- Job: close a window in the hull side of a tracked robot from within, so that it becomes a blind recess and the hull stays tight.
- Hull side: 12 mm plate of 5052 aluminium. The window is 110 mm long and 30 mm high, with corners of 4 mm radius. The hull is welded, then coated as a whole.
- Room on the inner face, from the window's edges: 24 mm to a cross wall behind, 9.5 mm to a bar under the deck above (7.5 mm while the bar is let down 2 mm to go in or out), and about 13 mm to the sloping nose plate at the upper front corner.
- Inward, an equipment tray begins 18 mm from the wall, and cables up to 7 mm thick run along the wall past the window's rear end.
- Load: knocks by hand or boot through the window, rain, and washing down.
- Number: 80 a year.

The cover has to be tight for good and must not steal room from the cables, so I weld a flat plate to the inner face. It is 5052 like the wall, which welds without trouble and takes the same coating.

The plate is 122 × 40 mm: it overlaps the window by 6 mm at both ends and below, and by 4 mm above. That overlap gives the fillet weld a land clear of the window's edge, and still fits under the sloping nose plate. Under the bar, 6 mm would be too much: plate and a 3 mm bead would reach 6 + 3 = 9 mm above the window, and only 7.5 mm is free while the bar goes in or out. With 4 mm the bead ends 4 + 3 = 7 mm above the window. That leaves 0.5 mm, so the upper bead is kept to 3 mm, and the plate is set by its upper edge: centred on the window it would overlap by 5 mm there, and its bead would foul the bar. Corners of 6 mm radius let the bead run round without a stop.

At 3 mm thick it takes a knock over a span of only 30 mm, and leaves 15 mm to the tray. A folded pan would add bends and nothing else. The part is laser-cut and needs no machining. Just before welding, plate and wall are degreased and brushed free of oxide with a stainless brush, or the bead turns porous and may leak.

CAD program (FreeCAD, mm):

```python
"""Recess back. Closes the recess in a hull side from within.

x points forward and z up, both from the robot's origin: the window spans RECESS_X and RECESS_Z. y = 0 is the middle of the plate's thickness.
"""

import FreeCAD as App
import Part
from FreeCAD import Vector

RECESS_X, RECESS_Z, RECESS_BACK = (348, 458), (334, 364), 3

x0, x1 = RECESS_X[0] - 6, RECESS_X[1] + 6
z0, z1 = RECESS_Z[0] - 6, RECESS_Z[1] + 4  # less above, where the weld has to clear the bar under the deck

plate = Part.makeBox(x1 - x0, RECESS_BACK, z1 - z0, Vector(x0, -RECESS_BACK / 2, z0))
corners = [e for e in plate.Edges if abs(e.Length - RECESS_BACK) < 1e-6]

result = plate.makeFillet(6, corners)
Part.show(result)
```
